- One spacer at each side carries an idler pulley's bearing on a fixed axle and sets the pulley's side play.
- Datum: the bearing's outer side face, plus away from the pulley.
- Bearing: bore 20 mm, 14 mm wide; its inner ring is 28.6 mm in diameter and must be held without play. The outer ring and seal turn.
- Axle: 15.97 mm in diameter, ground steel, pushed in last.
- The fork's cheek stands at 5.5 mm. The whole pulley may float 0.6 mm between the two cheeks.
- The two bearings must not be squeezed against each other.
- Load: 2,420 N across the axle, no rotation.
- 600 a year.

The part fills the step from a 16 mm axle to a 20 mm bearing with a wall of only 2 mm. I turn it from C45 and grind the spigot that is pressed into the ring.

- The spigot reaches 12 mm into the 14 mm bearing, so it cannot touch anything beyond. On 16 x 12 mm the load is 13 MPa.
- The 16 H7 bore slides on the axle. Each bearing can therefore find its own place, and neither is loaded by the other.
- The collar is 27 mm across, less than the inner ring's 28.6 mm, so it clears the turning seal.
- It is 5.2 mm thick. That leaves 0.3 mm to the cheek on each side, the 0.6 mm asked for.

The model, in FreeCAD:

```python
"""Idler spacer."""

import FreeCAD as App
import Part
from FreeCAD import Vector

LEAD = 0.5  # lead-in chamfer on bores, pilots and shaft ends
BEARINGS = {"6205": (25, 52, 15, 33.6), "6204": (20, 47, 14, 28.6)}  # bore, outside, width, inner ring
AXLE_D = 16
IDLER_SPACER = [(BEARINGS["6204"][0], -12, 0), (27, 0, 5.2)]  # pressed into an inner ring, it slides on the axle, with 0.6 of end play in the yoke


def contour(steps, inside=False, lead=LEAD):
    """Points (r, z) along stepped diameters (d, from, to), with a chamfer on each edge that stands out."""
    points, sign = [], -1 if inside else 1
    for k, (d, start, end) in enumerate(steps):
        drops = [sign * (d - steps[n][0]) / 2 if 0 <= n < len(steps) else 2 * lead for n in (k - 1, k + 1)]
        a, b = (lead if drop >= 2 * lead else 0.3 if drop > 0.6 else 0 for drop in drops)
        points += [(d / 2 - sign * a, start)] * bool(a) + [(d / 2, start + a), (d / 2, end - b)] + [(d / 2 - sign * b, end)] * bool(b)
    return points


def section(outside, inside):
    """Half the section of a turned piece."""
    points = [Vector(r, 0, z) for r, z in outside + inside[::-1]]
    return Part.Face(Part.makePolygon(points + points[:1]))


half = section(contour(IDLER_SPACER), contour([(AXLE_D, IDLER_SPACER[0][1], IDLER_SPACER[1][2])], True))
spacer = half.revolve(Vector(0, 0, 0), Vector(0, 0, 1), 360)

result = spacer
Part.show(result)
```
